- Job: press two arc magnets apart inside a motor can, so that they rest on fixed side stops at their far ends while the glue sets and afterwards.
- Datum: motor axis. Can bore 22.4 mm. Each magnet covers 130°, is 20 mm long and 2.5 mm thick, and has radial end faces. The gap for this part is 50° wide.
- About 2 N on each magnet.
- A rotor 16.6 mm across turns inside; stay at least 0.5 mm clear of it.
- Goes in from the rear after the magnets, and may not stand out beyond either end of them.
- It must hold itself in place.
- 100,000 a year; indoors, warm from the motor.

A hairpin does this with one bend and no fastening. It is bent from 0.8 mm spring wire, with two straight legs of 15 mm joined by a half circle of 4.2 mm radius. Overall it is 19.6 mm long, so it hides within the magnets' length.

Fitted, the legs stand 8.4 mm apart between centres. Each lies in the corner between a magnet's radial end and the can. Pushing outward, it wedges itself against the can, more than 1 mm clear of the rotor.

Legs and bend together give about 1.5 mm of spread per newton at the tips. For 2 N the legs must therefore stand some 3 mm further open before fitting. The bend then sees 2 × 19.2 = 38 N mm, or about 760 MPa, which spring wire holds for good. The round end goes in first and leads the legs into the gap.

The model, in CadQuery:

```python
"""Magnet spring. A hairpin whose legs push the magnets against their side stops.

Drawn as fitted. The origin lies midway between the legs, where the bend begins; z points to the rear of the motor,
whose axis runs parallel to z at x = -9.95."""

import math
import cadquery as cq

CAN_D = 24.4
CAN_T = 1
CAN_BORE = CAN_D - 2 * CAN_T
MAGNET_ARC = 130
SPRING_WIRE, SPRING_LEG = 0.8, 15
SPRING_SEAT_R = (CAN_BORE - SPRING_WIRE) / 2  # the magnets' slanted ends wedge its legs against the can
SPRING_HALF_ANGLE = math.radians(90 - MAGNET_ARC / 2) - math.asin(SPRING_WIRE / 2 / SPRING_SEAT_R)
SPRING_R = SPRING_SEAT_R * math.sin(SPRING_HALF_ANGLE)

path = (
    cq.Workplane("YZ")
    .moveTo(-SPRING_R, SPRING_LEG)
    .lineTo(-SPRING_R, 0)
    .threePointArc((0, -SPRING_R), (SPRING_R, 0))
    .lineTo(SPRING_R, SPRING_LEG)
)

result = cq.Workplane("XY", origin=(0, -SPRING_R, SPRING_LEG)).circle(SPRING_WIRE / 2).sweep(path)
```
